Each rotor of a spraying drone has its electronics in a metal housing made of two shells. One part must seal every joint that the shells leave.

- Datum: the rotor's axis, in the plane where the shells meet. Distances run along the arm, outward positive.
- Closed, the shells stay 1 mm apart. Their rims are 2.5 mm wide along the sides, 42 mm apart outside, and the outer end wall runs from 33.5 to 36 mm.
- Inboard, a cable gland 15 mm across passes a 25 mm bore, which starts at -41.2 mm.
- Outboard, a lamp's neck, 24 mm across, passes a 26 mm bore from 31 to 36 mm.
- Both bores are centred on the split, half in each shell.
- It is fitted by hand onto gland and neck before the shells close.
- Spray and rain, IP65. 3,600 a year.

Separate rings and a flat gasket would leave gaps where they meet, just where the split runs into the round bores. I mould them as one piece in EPDM: a bead that follows the rim, with a ring at each end.

The bead is 1.25 mm thick and 1.6 mm wide. The 1 mm gap squeezes it by a fifth, and it lies within the 2.5 mm rim.

Both rings are 3 mm long. Each is 0.2 mm larger outside than its bore and 0.5 mm smaller inside than what it grips. They therefore stay on gland and neck during assembly and are squeezed when the shells close.

The mould parts in the plane of the bead, and a pin forms the hole in each ring.

The part in build123d (millimetres):

```python
"""Housing seal."""

from functools import cache
from math import radians, tan
from build123d import *

X = Vector(1, 0, 0)
SIDES = (1, -1)
CUT = Mode.SUBTRACT
WALL = 3
RIB = 2
TUBE_END = -42
MOUNT_X = (-44, 36)
MOUNT_W = 42
SPLIT = 0.5
THROAT_D, THROAT_X, GLAND_D, BEAD_T, BEAD_W, BEAD_SQUEEZE = 25, TUBE_END + 0.8, 15, 1.25, 1.6, (0.2, 0.5)  # the housing's seal
LAMP_NECK = 24
LAMP_BORE = LAMP_NECK + 4 * SPLIT


def slope(angle):
    return tan(radians(angle))


def corners(size, centre=(0, 0)):
    return [(centre[0] + a * size[0] / 2, centre[1] + b * size[1] / 2) for a in SIDES for b in SIDES]


def anticlockwise(points):
    area = sum(a[0] * b[1] - a[1] * b[0] for a, b in zip(points, [*points[1:], points[0]]))
    return list(points) if area > 0 else list(points)[::-1]


def outline(points, plane=Plane.XY, r=0):
    with BuildSketch(plane) as sketch:
        Polygon(*anticlockwise(points), align=None)
        if r:
            fillet(sketch.vertices(), r)
    return sketch.sketch


def oblong(size, centre=(0, 0), plane=Plane.XY, r=0):
    a, b, c, d = corners(size, centre)
    return outline([a, b, d, c], plane, r)


def between(xs, ys, plane=Plane.XY, r=0):
    return oblong((abs(xs[1] - xs[0]), abs(ys[1] - ys[0])), (sum(xs) / 2, sum(ys) / 2), plane, r)


def peg(at, along, d, length, taper=0):
    plane = Plane(origin=at, z_dir=along)
    return Solid.make_cone(d / 2, d / 2 - length * slope(taper), length, plane) if taper else Solid.make_cylinder(d / 2, length, plane)


def rod(at, along, d, length, taper=0, mode=Mode.ADD):
    """Adds a round boss to the piece being built, or cuts a round hole."""
    add(peg(at, along, d, length, taper), mode=mode)


def about(middle, width=RIB):
    return middle - width / 2, middle + width / 2


SEAL_RINGS = [(THROAT_X, THROAT_D, GLAND_D), (MOUNT_X[1] - WALL, LAMP_BORE, LAMP_NECK)]


@cache
def make_housing_seal():
    """A bead along the split, with one ring round the controller's gland and one round the lamp's neck"""
    xs, width = (THROAT_X, MOUNT_X[1] - 0.5), MOUNT_W - 1
    with BuildPart() as part:
        extrude(between(xs, about(0, width), r=5.5), BEAD_T / 2, both=True)
        extrude(between((xs[0] + BEAD_W, xs[1] - BEAD_W), about(0, width - 2 * BEAD_W), r=5.5 - BEAD_W), BEAD_T / 2, both=True, mode=CUT)
        for x, bore, neck in SEAL_RINGS:
            rod(X * x, X, bore + BEAD_SQUEEZE[0], WALL)
            rod(X * x, X, neck - BEAD_SQUEEZE[1], WALL, mode=CUT)
    return part.part


result = make_housing_seal()
```
